A strip under each leg of a rail carriage keeps one row of 3 mm balls in when the rail is out, and carries a soft seal.

- Datum: x from rail centre, y up from carriage underside, right-hand leg.
- Ball centres: x 7.25, y 5.3; the raceway's far edge is at x 7.75, y 6.81.
- Rail: waist at x 4.9, underside of head at y 5.45; its 45 degree foot runs from x 4.9, y 2.6 to x 7.5, y 0.
- Body, 27 long: upright faces at x 7 (above y 2.1) and x 10.2 (below it), roof at y 2.1, inner corner radius 0.5.
- End caps: 0.96 mm holes at x 6.4, y 2.8, 2.1 deep; grooves up to x 10.2, y 1.6, reaching 6.1 beyond the body.
- Seal: attaches underneath at y 0.8, inward of x 9.5, over 39.2 mm. It pushes outward with up to 2.5 N.
- Chips, grease, -10 to +70 °C.
- 120,000 a year.

The space between ball and rail leaves a lip only 0.5 mm thick at its tip. That calls for a stiff plastic, so the strip is moulded in 30% glass-filled nylon.

- The lip ends at x 5.65, y 5.2. The opening to the raceway's edge is 2.64 mm, 0.36 mm less than the ball.
- The strip stays 0.25 mm off the rail and 0.1 mm off the balls.
- Its back lies flat on the body at x 7 and x 10.2. The seal's push goes straight into steel, and dirt cannot pass behind. A 0.5 mm chamfer clears the body's corner radius.
- A 1 mm pin at each end is 0.04 mm tight in the cap. The strip between is 26.6 mm long, with room to grow.
- Tails 1.5 × 0.8 mm carry the seal on under the caps, to 39.2 mm overall.
- The gate sits in a notch 5 mm long and 0.6 mm deep in the thick edge, so its stub cannot hold the strip off its seat.

The model, in OpenSCAD:

```openscad
// Lower retainer. It lies against the body's shoulder and rebate, which take the side seal's push and shut the way round its back.

$fn = 96;

RAIL_W = 15;
RAIL_WAIST = 9.8;
RAIL_CHIN = 5.45;  // the underside of the rail's head, over the lower retainer's lip
BED_GAP = 4.3;
RAIL_GAP = 0.25;  // between the rail and the caps and retainers
SEAT_D = 3.2;
ROW_X = 7.25;
ROW_MID = 7.6;
ROW_RISE = 2.3;
BODY_L = 27;
REBATE_X = 10.2;
REBATE_H = 2.1;
ROOT_R = 0.5;
SHOULDER_X = 7;  // the raceways run on 52 degrees past the line of contact, since the patch climbs as the legs spread under lift
CAP_L = 9;
PLAY = 0.1;  // a side, where one moulding sits in another
LEAD = 0.25;
PLATE_T = 1.8;
WIPER_SEAT = 1.1;
TAB_L = 2;
TAB_T = 0.8;
PIN_X = 6.4;  // keeps the lower retainer on its seat in the body
PIN_Y = 2.8;
PIN_D = 1;
LOWER_BASE_Y = 0.8;
LOWER_RELIEF = 0.5;
GATE_NOTCH_L = 5;  // keeps the gate's stub off the lower retainer's seat
GATE_NOTCH_DEPTH = 0.6;
SIDE_SEAL_ROOT_X = 8.7;
FACE_Z = CAP_L - PLATE_T;
WIPER_Z = FACE_Z - WIPER_SEAT;
STRIP_L = BODY_L - 4 * PLAY;  // room to grow at 80 C
SEAL_L = BODY_L + 2 * WIPER_Z;  // from wiper to wiper
eps = 0.01;

// The right half of the rail below its head, grown by gap.
module rail_section(gap) {
    half = RAIL_W / 2;
    waist = RAIL_WAIST / 2;
    offset(delta = gap)
        polygon([[0, -BED_GAP], [half, -BED_GAP], [half, 0], [waist, half - waist],
                 [waist, RAIL_CHIN], [0, RAIL_CHIN]]);
}

// Extrudes a convex outline into a strip with its two far ends chamfered.
module lead_in(length) {
    hull() {
        linear_extrude(length - 2 * LEAD, center = true) children();
        linear_extrude(length, center = true) offset(delta = -LEAD) children();
    }
}

module section() {
    relief = LOWER_BASE_Y + LOWER_RELIEF;
    lip = RAIL_CHIN - RAIL_GAP;
    difference() {
        polygon([[SIDE_SEAL_ROOT_X, LOWER_BASE_Y], [REBATE_X, LOWER_BASE_Y],
                 [REBATE_X, REBATE_H - ROOT_R], [REBATE_X - ROOT_R, REBATE_H],
                 [SHOULDER_X, REBATE_H], [SHOULDER_X, lip],
                 [0, lip], [0, relief], [SHOULDER_X, relief]]);
        rail_section(RAIL_GAP);
        translate([ROW_X, ROW_MID - ROW_RISE]) circle(d = SEAT_D);
    }
}

difference() {
    union() {
        linear_extrude(STRIP_L, center = true) section();
        translate([PIN_X, PIN_Y, 0])
            lead_in(STRIP_L + 2 * TAB_L) circle(d = PIN_D);
        // tails carry the side seal under the caps
        translate([SIDE_SEAL_ROOT_X, LOWER_BASE_Y, 0])
            lead_in(SEAL_L) square([REBATE_X - SIDE_SEAL_ROOT_X, TAB_T]);
    }
    translate([REBATE_X - GATE_NOTCH_DEPTH, 0, -GATE_NOTCH_L / 2])
        cube([GATE_NOTCH_DEPTH + eps, REBATE_H + eps, GATE_NOTCH_L]);
}
```
